This part joins an air cylinder's piston rod to a swinging lever and carries 804 N in push and pull; 20,000 are needed a year from a bar-turning shop with no forging dies. Measured from its rod end, it takes an M10x1.25 rod with 22 mm of thread, whose 5 mm jam nut tightens against that end, and at 40 mm a cross pin of 9.96 mm, square to the rod and free to turn. The lever's eye sits centrally on the pin, 10 mm wide and up to 18 mm in radius, and swings 75 degrees each way, while retaining rings on the pin, 20 mm apart between their inner faces, bear on the part's sides with up to 300 N and need 1 to 2.5 mm of total float. There is room for 20 mm across the part at right angles to the pin and 13 mm beyond the pin axis, in damp indoor air.

The rings set the width: 18 mm over the ears leaves 2 mm of float, and 18 mm is a stock square bar that also gives spanner flats. I turn it from free-cutting steel 11SMnPb30, then mill the slot and ream the cross holes, so no dies are needed.

The slot is 10.2 mm wide for the 10 mm eye, which leaves ears of 3.9 mm. Its floor lies 19.5 mm from the rod end, 2.5 mm clear of the largest eye. The thread runs through to that floor; with the nut on, at most 17 mm of rod enters, so the tip stays out of the slot.

A 16 mm shank gives the nut a flat seat turned true to the thread. The 10 mm holes go through both ears in one pass, so they line up. Their outer countersinks are only 0.2 mm, to let the rings bear close to the pin. Zinc plating keeps off rust, and the reamed size allows for it.

The part in FreeCAD (millimetres):

```python
"""Fork."""

import math

import FreeCAD as App
import Part
from FreeCAD import Vector

LENGTH = 51.5
SQUARE = 18  # bright drawn bar, takes a spanner
CORNER_D = 23.5  # over the turned corners
DOME_R = 18  # one dome over both ear tips
SHANK_D = 16
SHANK_L = 12
SHANK_CHAMFER = 0.5
CONE_ANGLE = 45  # from shank to square, against the axis
SHOULDER_R = 1
THREAD_D = 10  # M10x1.25-6H, for the piston rod of ISO 15552 size 32
COUNTERSINK_D = 11
PIN_AT = 40  # ISO 8140
THROAT = 20.5  # pin axis to slot floor
SLOT_W = 10.2  # ISO 8140 gap, for an eye 10 wide
RIM_CHAMFER = 0.3
HOLE_D = 10  # H9 once plated, for the ISO 8140 pin
HOLE_CHAMFER = 0.2  # leads the pin in, and is small so that the rings bear close to the pin
FLOOR_AT = PIN_AT - THROAT
DOME_AT = LENGTH - math.sqrt(DOME_R**2 - (SLOT_W / 2) ** 2)  # its centre
CORNER_FROM = SHANK_L + (CORNER_D - SHANK_D) / 2 / math.tan(math.radians(CONE_ANGLE))
CORNER_TO = DOME_AT + math.sqrt(DOME_R**2 - (CORNER_D / 2) ** 2)

# half profile in the YZ plane, which puts the dome's seam and pole in the slot
cone = math.radians(CONE_ANGLE)
tangent = SHOULDER_R * math.tan(cone / 2)
shoulder_start = Vector(0, SHANK_D / 2, SHANK_L - tangent)
shoulder_mid = shoulder_start + Vector(0, 1 - math.cos(cone / 2), math.sin(cone / 2)) * SHOULDER_R
shoulder_end = shoulder_start + Vector(0, 1 - math.cos(cone), math.sin(cone)) * SHOULDER_R
corner_top = Vector(0, CORNER_D / 2, CORNER_TO)
apex = Vector(0, 0, DOME_AT + DOME_R)

shank = Part.makePolygon([
    apex,
    Vector(0, 0, 0),
    Vector(0, SHANK_D / 2 - SHANK_CHAMFER, 0),
    Vector(0, SHANK_D / 2, SHANK_CHAMFER),
    shoulder_start,
])
shoulder = Part.Arc(shoulder_start, shoulder_mid, shoulder_end).toShape()
corner = Part.makePolygon([shoulder_end, Vector(0, CORNER_D / 2, CORNER_FROM), corner_top])
dome = Part.Arc(corner_top, Vector(0, SLOT_W / 2, LENGTH), apex).toShape()
half = Part.Face(Part.Wire(shank.Edges + [shoulder] + corner.Edges + [dome]))
fork = half.revolve(Vector(0, 0, 0), Vector(0, 0, 1), 360)

# the bar's four flats
fork = fork.common(Part.makeBox(SQUARE, SQUARE, 2 * LENGTH, Vector(-SQUARE / 2, -SQUARE / 2, 0)))

# slot
fork = fork.cut(Part.makeBox(SLOT_W, CORNER_D, LENGTH, Vector(-SLOT_W / 2, -CORNER_D / 2, FLOOR_AT)))

rim = [
    e for e in fork.Edges
    if isinstance(e.Curve, Part.Line)
    and abs(abs(e.CenterOfMass.y) - SQUARE / 2) < 1e-4
    and abs(e.CenterOfMass.x) < SLOT_W / 2 + 1e-4
]
fork = fork.makeChamfer(RIM_CHAMFER, rim)

# rod thread, from the shank's end
fork = fork.cut(Part.makeCylinder(THREAD_D / 2, LENGTH))
fork = fork.cut(Part.makeCone(COUNTERSINK_D / 2, 0, COUNTERSINK_D / 2))

for side in (-1, 1):  # both ears
    face_at = Vector(side * SQUARE / 2, 0, PIN_AT)
    inward = Vector(-side, 0, 0)
    sink_r = HOLE_D / 2 + HOLE_CHAMFER
    fork = fork.cut(Part.makeCylinder(HOLE_D / 2, SQUARE / 2, face_at, inward))
    fork = fork.cut(Part.makeCone(sink_r, 0, sink_r, face_at, inward))

result = fork
Part.show(result)
```
